If the elbow drive runs away, this piece has to end the movement and be the only thing spoilt. It stands on a pedestal of the aluminium elbow housing; take the pedestal's face as datum.

The housing has a 32 mm bore, 50 mm deep, square to that face, 108 mm from the elbow axis. An M8 thread enters the bore from the side, 17 mm below the face. The upper arm strikes the piece 31 to 50 mm above the face, from either side. Two rubber slabs, each 25 mm thick, fit round it above the face; their hole will be cut to suit.

It must hold the drive's peak of 1,029 Nm. A runaway brings about 70 J, and the housing stands 25 kN at most. Fitters renew the piece after a crash. 400 a year, plus spares.

The piece should bend before the housing suffers, so I want a soft, tough steel and a neck of known strength. It is a pin turned from S235 bar.

The drive's peak makes 1,029 / 0.108 = 9.5 kN at the arm. With a lever of about 41 mm to the middle of the contact, that is 390 Nm. S235 bar over 16 mm thick is sure of only 225 MPa, so a 22 mm neck turns fully plastic at 225 × 22³ / 6 = 399 Nm. It just holds, as long as the contact spreads evenly. A thicker neck would pass a harder blow to the housing. As the neck bends, its steel hardens and the contact moves toward the root. I estimate that it takes up the 70 J in some 4 mm, at 19 to 25 kN; this is to be tested.

The shank fits the 32 mm bore and is 45 mm long, to spread the blow over the aluminium. A 5 mm cone leads to the neck, which stands 50 mm high for the two slabs. A shallow groove, 8 mm wide, takes the M8 set screw's tip, so a bent pin can be freed and drawn out.

The part in CadQuery (millimetres):

```python
"""Stop block. Its neck points to +z, and the pedestal's face lies at z = 77."""

import cadquery as cq

SLIP = 0.04
LEAD_IN = 0.5

BUFFER_FACE = 77
BUFFER_SLAB = 25
BLOCK_NECK = 22
BLOCK_SHANK = 32
BLOCK_FLOOR = 27
BLOCK = [  # (radius, z) outline
    (0, BLOCK_FLOOR),
    ((BLOCK_SHANK - SLIP) / 2, BLOCK_FLOOR),
    ((BLOCK_SHANK - SLIP) / 2, BUFFER_FACE - 5),
    (BLOCK_NECK / 2, BUFFER_FACE),
    (BLOCK_NECK / 2, BUFFER_FACE + 2 * BUFFER_SLAB),
    (0, BUFFER_FACE + 2 * BUFFER_SLAB),
]
BLOCK_GROOVE = (BLOCK_SHANK - 1, 56, 64)  # for the set screw: diameter, from, to

floor, start, end = BLOCK_GROOVE
groove = (
    cq.Workplane("XY", origin=(0, 0, start))
    .circle(BLOCK_SHANK)
    .circle(floor / 2)
    .extrude(end - start)
)

block = (
    cq.Workplane("XZ")
    .polyline(BLOCK)
    .close()
    .revolve(360, (0, 0), (0, 1))
    .faces("<Z or >Z")
    .edges()
    .chamfer(LEAD_IN)
    .cut(groove)
)

result = block
```
